This part keeps a levelling screw from being wound out of its load cell, and from creeping round by itself.

- Datum: the step where the screw's M24 x 2 thread ends and a 15.9 mm shank begins. The part sits on the shank, which has a 5 mm cross hole 10.5 mm above the step. A 13 mm hexagon for a socket starts 14.5 mm above the step and must stay free.
- The cell's bore around it is 30 mm wide. Its floor is 20 mm below the step with the screw wound in, and must stop the part there.
- From 7 mm above the step a fixed sleeve of 29 mm bore may surround it. The cell shifts and tilts under load, and the two must never touch.
- A hard pull on the ratchet at the stop, 50 N m, gives 14 kN of thrust.
- It is fitted after the screw is in the cell.
- Damp surroundings; 120 a year.

Two bores set the two diameters. The lower 6.5 mm is 29.6 mm across and fills the cell's bore, so it lands on the floor after 20 mm of travel. Above that the hub shrinks to 25 mm, 2 mm a side clear of the fixed sleeve. It ends at 14.5 mm, where the hexagon begins.

A groove of 27 mm root diameter holds an O-ring of 2 mm cord. The bore leaves it 1.5 mm, so it rubs and resists creep.

The collar must go on last, so a 5 mm cross hole through the hub takes a spring pin through collar and shank. With about 3 mm of pin bearing on each side, 14 kN gives 14,000 / (2 x 5 x 3) = 467 MPa. A hole yields in bearing at about 1.5 times the steel's yield point. For normalised C45 of this size that is 1.5 x 305 = 458 MPa, reached at 49 N m, so a hard pull would stretch the hole. The collar is therefore turned from bar bought as quenched and tempered C45: 1.5 x 430 = 645 MPa, or 69 N m. The spring pin, good for 17.5 kN, then gives first, at about 63 N m, so the crew must still stop when they feel the end. Turning gives every other surface, and zinc plating protects the steel from the damp.

The model, in FreeCAD:

```python
"""Screw collar, of quenched and tempered C45, zinc-plated: in normalised C45 a hard pull would stretch the pin hole."""

import FreeCAD as App
import Part
from FreeCAD import Vector

LEAD_IN = 0.5
SEAL_GROOVE = 2.8  # width, for O-rings of 2 mm cord
SEAT_Z = 116
CELL_SIZE = 51
CELL_THREAD = 24
SPACER = 11.5
CELL_TOP_Z = SEAT_Z - SPACER
CELL_LOW_Z = CELL_TOP_Z - CELL_SIZE
RELIEF = 3
STEM_TRAVEL = 20
STEM_THREAD_Z = (CELL_LOW_Z + RELIEF, CELL_LOW_Z + CELL_THREAD + STEM_TRAVEL)
STEM_HEX_Z = (112, 123)
COLLAR_BORE = 16
COLLAR_D = 29.6
COLLAR = 6.5
COLLAR_HUB_D = 25
COLLAR_LENGTH = STEM_HEX_Z[0] - STEM_THREAD_Z[1]
COLLAR_SEAL, COLLAR_GROOVE_AT = (27, 2), 1.8  # O-ring 27 x 2
COLLAR_PIN_Z = 108
SPRING_PIN_D = 5


def section(*points):
    """Half section of a turned piece, as (radius, z)."""
    corners = [Vector(x, 0, z) for x, z in points]
    return Part.Face(Part.makePolygon(corners + corners[:1]))


def seal_groove(seal, z):
    """For an O-ring on a round, from z upward."""
    root, out = seal[0] / 2, seal[0] / 2 + seal[1]
    return section((root, z), (out, z), (out, z + SEAL_GROOVE), (root, z + SEAL_GROOVE))


def turned(profile):
    return profile.revolve(Vector(0, 0, 0), Vector(0, 0, 1), 360)


def crosswise(diameter, length, z):
    return Part.makeCylinder(diameter / 2, length, Vector(-length / 2, 0, z), Vector(1, 0, 0))


r, hub, bore = COLLAR_D / 2, COLLAR_HUB_D / 2, COLLAR_BORE / 2
collar = turned(section((bore, 0), (r - LEAD_IN, 0), (r, LEAD_IN), (r, COLLAR), (hub, COLLAR), (hub, COLLAR_LENGTH - LEAD_IN), (hub - LEAD_IN, COLLAR_LENGTH), (bore, COLLAR_LENGTH)))
collar = collar.cut(turned(seal_groove(COLLAR_SEAL, COLLAR_GROOVE_AT)))
collar = collar.cut(crosswise(SPRING_PIN_D, 2 * COLLAR_D, COLLAR_PIN_Z - STEM_THREAD_Z[1]))

result = collar
Part.show(result)
```
